Two of the four rotors of a 78 g toy quadcopter use this propeller. It turns clockwise seen from above, inside a duct.

Datum: shaft axis, z = 0 at the hub's underside, z up, mm.

- Shaft: 1.0 diameter, smooth, reaching z 3.6. The motor's housing ends at z −0.6.
- Duct: 56 bore at z −6.5, opening upward by 5° a side.
- Hover: 0.19 N at 19,400 rpm, for about 1.15 mN·m.
- Full throttle: about 25,000 rpm and 1.85 mN·m. A blocked blade sees up to 3 mN·m.
- It will strike furniture and fingers, and the owner must be able to pull it off and press on a new one.
- Needed: 400,000 a year, at very low cost.

At 52 mm diameter the tips clear the duct by about 2.8 mm at blade level. The disc is then 2,124 mm², and hover draws air through it at √(0.19 / (2 × 1.2 × 0.002124)) = 6.1 m/s. A 30 mm pitch advances 9.7 m/s at 19,400 rpm, so the blades keep a positive angle to the air over all but their innermost part. Toward the hub the twist is held back, and inside a radius of about 6 mm the angle turns negative; that is only 5% of the disc.

Four blades share the thrust. Each is 8.6 mm wide at its broadest, seen from above, and, measured along the shaft, 0.85 mm thick in the middle, thinning to 0.62 mm at the edges. Square to the pitched blade that leaves about 0.80 mm at its broadest and 0.75 mm near the hub. I injection mould it whole in PP, which bends on a strike where a brittle plastic would snap.

The hub is 5.2 mm across and 5.5 mm high. Its bore has six flats, 0.95 mm across. They grip the 1 mm shaft, and the plastic yields into the corners. The bore's floor at z 3.6 meets the shaft's end and so sets the 0.6 mm gap to the housing. A 0.6 mm vent lets the air out during pressing.

CAD program (CadQuery, mm):

```python
"""Keel propeller."""

import math
import cadquery as cq

KEEL_PROP = 52
KEEL_PITCH = 30
SHAFT_OUT = 5
POD_LIP = 0.8
HUB_D, HUB_H, HUB_BORE, HUB_VENT, HUB_GAP, BLADE_Z, BLADES = 5.2, 5.5, 0.95, 0.6, 0.6, 2.7, 4
BLADE = [(0.07, 1.2, 1.2), (0.15, 2, 2), (0.25, 3.1, 3.3), (0.38, 3.7, 4.5), (0.53, 3.8, 4.8), (0.7, 3.7, 4.2), (0.85, 3.3, 3.3), (0.94, 2.9, 2.6),
         (0.98, 2.4, 2.1), (1, 1.5, 1.3)]  # share of the radius, reach of the leading and the trailing edge
BLADE_EDGE, BLADE_T = 0.62, 0.85


def blade_lines(diameter, pitch, hand):
    """For each station of a blade along +x: its radius, and (y, z) of the camber line's two ends and middle."""
    for share, lead, trail in BLADE:
        r = share * diameter / 2
        rise = min(pitch / (2 * math.pi * r), 0.42 + 0.5 / r)
        ends = [(hand * v, BLADE_Z + v * rise) for v in (-trail, lead)]
        middle = ((ends[0][0] + ends[1][0]) / 2, (ends[0][1] + ends[1][1]) / 2 + 0.035 * (lead + trail))
        yield r, ends[0], middle, ends[1]


diameter = KEEL_PROP
pitch = KEEL_PITCH
hand = -1

foils = []
for r, *camber in blade_lines(diameter, pitch, hand):
    upper, lower = ([(y, z + way * t / 2) for (y, z), t in zip(camber, (BLADE_EDGE, BLADE_T, BLADE_EDGE))] for way in (1, -1))
    foil = (
        cq.Workplane("YZ", origin=(r, 0, 0))
        .moveTo(*upper[0])
        .threePointArc(upper[1], upper[2])
        .lineTo(*lower[2])
        .threePointArc(lower[1], lower[0])
        .close()
    )
    foils.append(foil.val())
blade = cq.Workplane(obj=cq.Solid.makeLoft(foils))

r, b, vent = HUB_D / 2, HUB_BORE / 2, HUB_VENT / 2
propeller = (
    cq.Workplane("XZ")
    .polyline([(b + 0.3, 0), (r - 0.2, 0), (r, 0.2), (r, BLADE_Z), (r - 0.1, HUB_H), (vent, HUB_H), (vent, 0.5)])
    .close()
    .revolve(360, (0, 0, 0), (0, 1, 0))
    .faces(">Z")
    .edges(cq.selectors.RadiusNthSelector(-1))
    .fillet(0.8)
)
for i in range(BLADES):
    propeller = propeller.union(blade.rotate((0, 0, 0), (0, 0, 1), i * 360 / BLADES))

# six flats grip the shaft and yield into the corners; the floor sets the gap to the motor's housing
socket = cq.Workplane("XY").polygon(6, HUB_BORE / math.cos(math.pi / 6)).extrude(SHAFT_OUT - POD_LIP - HUB_GAP)

result = propeller.cut(socket)
```
